We need the propeller for the two rotors of a toy quadcopter that turn anticlockwise seen from above. That's 200,000 a year, plus spares.

It should lift 37 g at about 4,100 rpm on no more than 5.6 mN m, and it runs up to 5,050 rpm. The next rotor shafts are 140 mm away and carry the same size of propeller. Taking the top of the hub as zero, a motor tower reaches up to −10.9 at 7 to 22 mm from the axis, and a guard begins about 71 mm out.

The hub's top is about 6.8 across. On it stands a spigot 4.8 across and 2.2 high, with three flats 1.7 from the axis, 120° apart. A 1.4 x 5 screw with a 2.7 head goes into its middle, and the head should seat at 3.3. It will hit furniture and fingers.

Low torque calls for a large disc, and the room allows it. At 126 mm across, neighbouring discs stay more than 13 mm apart and the guard is about 8 mm away.

The air speed over these blades is low, around 20 m/s, and there a thin curved plate works better than a thick section. So the blades are 0.8 to 0.9 mm thick over most of their length, with a camber of about 7% of the chord. The chord is widest at 25 mm radius, about 26 mm, at a pitch of 23°, and flattens to about 20° near the tip. The lift is an estimate until it has been on a thrust stand.

Polypropylene bends on a chair leg instead of snapping, and is kinder to fingers. The blade thickens to 3.1 mm at the hub.

The pocket copies the three-flat spigot with 0.1 mm of play, so a two-flat hub won't enter. A 1 mm floor lies under the screw's head, which sits in a 4.2 mm recess.

The part in FreeCAD (millimetres):

```python
"""Propeller CCW."""

import FreeCAD as App
import Part
from FreeCAD import Vector
from math import copysign, cos, pi, radians, sin, tan

SMALL_CLEAR = 1.7
SPIGOT_D, SPIGOT_FLAT, SPIGOT_H = 4.8, 1.7, 2.2
FLATS = {"CW": 2, "CCW": 3}  # a propeller fits only the hub of its own hand
BLADE = [
    (0, 7.4, 3.3, -7.4, 3.3, 3.1), (5, 6.9, 4.3, -8, 1.7, 2.4), (11, 6.6, 5.4, -10.7, -0.8, 1.3), (19, 6.5, 5.4, -15, -3.5, 0.95), (25, 6.5, 5.2, -17.6, -5.1, 0.9),
    (30, 6.4, 5.1, -16.9, -4.7, 0.9), (42, 6.4, 4.9, -13.6, -3.1, 0.85), (55, 6, 4.6, -10.4, -1.3, 0.85), (60, 5, 4.3, -8.6, -0.5, 0.85), (63, 2, 3.3, -5.2, 0.9, 0.85),
]
CAMBER, BLADE_FULLNESS, PROP_HUB, PROP_SEAT, PROP_BORE = 0.08, 3.2, 7.4, 3.3, 4.2


def lean(height, draft):
    return abs(height) * tan(radians(draft))


def peg(x, y, z0, z1, d, draft):
    """A round boss or core pin, d across at z0 and narrowing toward z1."""
    foot, axis = Vector(x, y, z0), Vector(0, 0, copysign(1, z1 - z0))
    if not draft:
        return Part.makeCylinder(d / 2, abs(z1 - z0), foot, axis)
    return Part.makeCone(d / 2, d / 2 - lean(z1 - z0, draft), abs(z1 - z0), foot, axis)


def ring(points):
    """A smooth closed curve through the points."""
    curve = Part.BSplineCurve()
    curve.interpolate(Points=points, PeriodicFlag=True, Parameters=[float(i) for i in range(len(points) + 1)])
    return Part.Wire([curve.toShape()])


def oval(half_width, half_height, fullness, count=16):
    """Points round an oval, from its side; fullness 2 is an ellipse, 4 nearly square."""
    bulge = lambda v: copysign(abs(round(v, 9)) ** (2 / fullness), v)
    return [(half_width * bulge(cos(2 * pi * k / count)), half_height * bulge(sin(2 * pi * k / count))) for k in range(count)]


def eased(rows, count):
    """Rows at even steps of their first number, on curves through the given rows that never overshoot them."""
    steps = [b[0] - a[0] for a, b in zip(rows, rows[1:])]
    rates = [[(v - u) / h for u, v in zip(a, b)] for a, b, h in zip(rows, rows[1:], steps)]
    slopes = [rates[0], *([2 * p * q / (p + q) if p * q > 0 else 0 for p, q in zip(a, b)] for a, b in zip(rates, rates[1:])), rates[-1]]
    out = []
    for i in range(count):
        x = rows[0][0] + sum(steps) * i / (count - 1)
        k = min(sum(row[0] <= x for row in rows), len(steps)) - 1
        t, h = (x - rows[k][0]) / steps[k], steps[k]
        out.append(tuple((1 + 2 * t) * (1 - t) ** 2 * a + t * (1 - t) ** 2 * h * p + t * t * (3 - 2 * t) * b + t * t * (t - 1) * h * q for a, b, p, q in zip(rows[k], rows[k + 1], slopes[k], slopes[k + 1])))
    return out


def spigot(hand, z, more=0.0):
    """The flats that drive a propeller of that hand."""
    height = SPIGOT_H + more
    part = Part.makeCylinder(SPIGOT_D / 2 + more, height, Vector(0, 0, z))
    for i in range(FLATS[hand]):
        flat = Part.makeBox(2, SPIGOT_D, height + 2, Vector(SPIGOT_FLAT + more, -SPIGOT_D / 2, z - 1))
        flat.rotate(Vector(0, 0, 0), Vector(0, 0, 1), 360 * i / FLATS[hand])
        part = part.cut(flat)
    return part


def blade_rows():
    """Both blades from tip to tip, for a propeller that turns anticlockwise."""
    return eased([(-r, -y1, z1, -y0, z0, t) for r, y0, z0, y1, z1, t in BLADE[:0:-1]] + BLADE, 49)


def camber_point(row, across):
    """A point of a section's middle line; across runs from -1 to 1."""
    r, y0, z0, y1, z1, _ = row
    arch = CAMBER * (y0 - y1) * sin(min(abs(r) / 24, 1) * pi / 2) ** 2 * (1 - across**2)
    return Vector(r, (y0 + y1 + across * (y0 - y1)) / 2, (z0 + z1 + across * (z0 - z1)) / 2 + arch)


hand = "CCW"

sections = []
for row in blade_rows():
    points = [camber_point(row, across) + Vector(0, 0, up) for across, up in oval(1, row[5] / 2, BLADE_FULLNESS, 20)]
    sections.append(ring(points[5:] + points[:5]))
part = Part.makeLoft(sections, True, False, False, 8)
part = part.fuse(peg(0, 0, 0, PROP_SEAT + 0.3, PROP_HUB - 0.4, -6)).removeSplitter()
for tool in (spigot(hand, 0, 0.1), peg(0, 0, 0, PROP_SEAT, SMALL_CLEAR, 0), peg(0, 0, PROP_SEAT, 7, PROP_BORE, -3)):
    part = part.cut(tool)

result = part.removeSplitter()
Part.show(result)
```
